Please design the adapter between a 60 mm square servo and the housing of a ball screw; 1,000 a year. Everything is centred on the screw's axis. The motor has a 50 h7 pilot 3 mm long, and its 7 mm flange takes four M4 on a 70 mm circle, at 45 degrees, put in from the motor's side. The housing has a 49.96 mm spigot 2.5 mm long, and M4 threads at ±32 across and ±7 high. Those screws also go in from the motor's side, and the motor's flange then covers part of their heads. A coupling 30 mm across turns in the middle. The unit lies in a channel whose walls stand 80 mm apart at their thickened rims, under a cover that should rest on this part 31 mm above the axis. Torque peaks at 1.9 N m, so what matters is that both shafts line up.

Alignment comes from one bore. A 50 H7 hole right through takes the motor's pilot from one side and the housing's spigot from the other, so there are no two bores to go out of line. Together they fill 5.5 of the 12 mm thickness.

The motor's M4 thread straight into the plate. The housing's four screws sit in counterbores 4.5 mm deep, because the motor's flange lies over part of them, and 7.5 mm remains under their heads.

The outline is 76 mm wide, 2 mm clear of each wall, and 62 high, so that its top is the cover's rest. The corners are cut at 30 degrees, which leaves a 45 mm flat for the cover and still more than 2 mm outside the motor's threads.

I mill it from 6061-T6. Outline, bore and holes are cut from the motor's side, then the plate is faced to thickness and anodised.

The model, in CadQuery:

```python
"""Motor plate, drawn lying flat: Z is the screw's axis, Y is up in the unit, and the motor's face is at z = 0."""

import math
import cadquery as cq

CLEAR = {3: 3.4, 4: 4.5, 5: 5.5, 6: 6.6}
SPOT = {3: 6, 4: 8, 6: 11}  # counterbores for cap screws
LEAD_IN = 0.5  # chamfer at both mouths of the bore
EAR_HOLES = (64, 14)
SINK_M4 = 4.5  # depth of the counterbores for M4
PLATE_T, PLATE_W, PLATE_H, PLATE_FLAT, PLATE_ANGLE = 12, 76, 62, 45, 30
PILOT_D, MOTOR_PCD = 50, 70


def on_circle(diameter, angles=(45, 135, 225, 315)):
    return [(diameter / 2 * math.cos(math.radians(a)), diameter / 2 * math.sin(math.radians(a))) for a in angles]


def mirrored(half):
    """A whole outline from its right half, listed from the bottom up."""
    return [*half, *[(-u, v) for u, v in reversed(half)]]


def motor_plate_outline():
    side = PLATE_H / 2 - (PLATE_W - PLATE_FLAT) / 2 * math.tan(math.radians(PLATE_ANGLE))
    return mirrored([(PLATE_FLAT / 2, -PLATE_H / 2), (PLATE_W / 2, -side), (PLATE_W / 2, side), (PLATE_FLAT / 2, PLATE_H / 2)])


plate = cq.Workplane("XY").polyline(motor_plate_outline()).close().extrude(-PLATE_T)

# 50 H7 and four M4 on 70: the face of a 60 mm servo
plate = plate.faces(">Z").workplane(origin=(0, 0, 0)).hole(PILOT_D)
plate = plate.edges("%CIRCLE").chamfer(LEAD_IN)
plate = plate.faces(">Z").workplane(origin=(0, 0, 0)).pushPoints(on_circle(MOTOR_PCD)).hole(4)

plate = (
    plate.faces(">Z")
    .workplane(origin=(0, 0, 0))
    .rarray(*EAR_HOLES, 2, 2)
    .cboreHole(CLEAR[4], SPOT[4], SINK_M4)
)

result = plate
```
